- Stiffens the plate that holds a drone's rear landing leg, across the fuselage.
- The plate is plywood, 42 mm fore and aft, 156 mm across and 6 mm thick. Its top is height 0.
- In a 3 g landing the leg pushes the plate up with 170 N at each of two bolts, 34 mm either side of the centre.
- On top of the plate, each bolt has a round flange, 18 mm across and 2 mm high.
- The fuselage's inner walls curve outward, from about 84 mm off centre at height 0 to about 104 mm at height 18. They can take load through glue.
- An electronics tray lies above, its underside at height 20.
- One per aircraft, 150 a year.

The plate alone is the problem: 42 × 6³ / 12 gives only 756 mm⁴ against a bending moment of about 170 N × 50 mm = 8.5 N·m. An upright web glued along its middle makes a T-section.

At 18 mm tall and 6 mm thick, the web raises this to about 14,600 mm⁴, some 19 times as much, and the stress at its top falls to about 10 MPa. That height leaves 2 mm under the tray.

It is laser-cut from plywood, like the plate it is bonded to. The ends follow the fuselage's walls and are glued there, so the load leaves through the sides as well as the belly. Two notches, 19 mm wide and 3 mm high, straddle the bolt flanges. Above them 15 mm of web remains.

CAD program (FreeCAD, mm):

```python
"""Gear web. It stands on the rear gear plate, which has no floor to stiffen it.
x runs across the fuselage from its centre, and y up: the plate's top, height 0, is at y = 182."""

import math
import FreeCAD as App
import Part
from FreeCAD import Vector

POD_WALL = 1.4
GLUE = 0.18
PLY = 3
PAD = 6
DRAFT, OVERRUN = 0.026, 1  # slope of a mould's walls; how far a half body runs past its parting
POST_FLANGE_D = 18
GEAR_POST = (6, 2)
POST_ROOM = POST_FLANGE_D + 1  # the opening round a flange or spacer
POD = ((55, 1, 238, 240, 239, 2, 2, 0), (55, 18, 216, 260, 239, 2, 2, 0), (80, 62, 196, 295, 241, 2.4, 2.1, 0),
       (150, 97, 172, 338, 246, 3.3, 2.5, 0), (270, 111, 172, 375, 252, 4, 2.6, 0), (390, 111, 172, 374, 258, 4.5, 2.6, 0),
       (510, 111, 172, 358, 262, 4.5, 2.5, 0), (600, 111, 172, 357, 263, 4.5, 2.7, 3), (680, 111, 172, 372, 263, 4.5, 2.7, 18),
       (780, 111, 172, 366, 263, 4.5, 3, 18), (890, 111, 172, 349, 263, 4.5, 4, 12), (980, 110, 172, 335, 263, 4, 5.5, 14),
       (1070, 95, 197, 337, 263, 3.4, 8, 20), (1122, 66, 211, 325, 263, 2.8, 5, 12), (1140, 28, 234, 292, 263, 2.2, 2.4, 0),
       (1140, 1, 262, 264, 263, 2, 2, 0))
FLOOR_Z = 185
TRAY_Z = 205
LEG_X = (499, 872)
GEAR_BOLT_Y = 34
GEAR_PLATE_TOP = FLOOR_Z - PLY


def sin(a):
    return math.sin(math.radians(a))


def cos(a):
    return math.cos(math.radians(a))


def foil_wire(points):
    spline = Part.BSplineCurve()
    spline.interpolate(Points=points, Parameters=[float(k) for k in range(len(points))])
    return Part.Wire([spline.toShape(), Part.makeLine(points[-1], points[0])])


def blend(rows, u):
    """The row at u on a smooth curve that the control rows steer."""
    rows = [[2 * a - b for a, b in zip(rows[0], rows[1])], *rows, [2 * a - b for a, b in zip(rows[-1], rows[-2])]]
    k = max(0, min(int(u), len(rows) - 4))
    t = u - k
    weights = (1 - t) ** 3, 3 * t**3 - 6 * t * t + 4, -3 * t**3 + 3 * t * t + 3 * t + 1, t**3
    return [sum(w * v for w, v in zip(weights, column)) / 6 for column in zip(*rows[k:k + 4])]


def hull_point(rows, u, angle):
    x, half, bottom, top, mid, below, above, tumble = blend(rows, u)
    power, high = (above, top - mid) if angle > 0 else (below, mid - bottom)
    radius = (abs(cos(angle)) ** power + abs(sin(angle)) ** power) ** (-1 / power)
    out, up = radius * cos(angle), radius * sin(angle)
    y = (half + OVERRUN - tumble * max(up, 0) ** 2 * (3 - 2 * up)) * out - OVERRUN
    return Vector(x, y, mid + up * (high - DRAFT * y))


def hull(rows, wall=0):
    """The right half of a streamlined body, or of the room inside it."""
    steps, turn = 3, 9
    stations = [k / steps for k in range(steps * (len(rows) - 1) + 1)]
    wires = []
    for u in stations:
        points = []
        for angle in range(-90, 91, turn):
            p, inward = hull_point(rows, u, angle), 0.01 if angle < 0 else -0.01
            along = (hull_point(rows, u, angle + inward) - p) * (1 / inward)
            normal = along.cross(hull_point(rows, u + 0.001, angle) - p)
            normal.normalize()
            p = p - normal * wall
            points.append(Vector(p.x, -OVERRUN - wall / 10 if abs(angle) == 90 else p.y, p.z))
        if u in (stations[0], stations[-1]):
            points = [Vector(points[90 // turn].x, p.y, p.z) for p in points]
        wires.append(foil_wire(points))
    return Part.makeLoft(wires, True, False, False, 8)


# The pod tapers aft, so the web takes its outline at its rear face
rear = LEG_X[1] + PAD / 2
bottom, top = GEAR_PLATE_TOP, TRAY_Z - PLY - 2
within = Part.Face(Part.makePolygon([Vector(rear, 0, bottom), Vector(rear, 150, bottom), Vector(rear, 150, top),
                                     Vector(rear, 0, top), Vector(rear, 0, bottom)]))
face = hull(POD, POD_WALL + GLUE).common(within).Faces[0]

# Half of the web, turned from the fuselage's frame to lie flat
half = face.extrude(Vector(-PAD, 0, 0))
half.Placement = App.Placement(Vector(0, 0, -LEG_X[1]), App.Rotation(Vector(1, 1, 1), -120))

high = 2 * GEAR_POST[1] + 2
opening = Part.makeBox(POST_ROOM, high, PAD, Vector(GEAR_BOLT_Y - POST_ROOM / 2, GEAR_PLATE_TOP - high / 2, -PAD / 2))
half = half.cut(opening)

result = half.fuse(half.mirror(Vector(0, 0, 0), Vector(1, 0, 0))).removeSplitter()
Part.show(result)
```
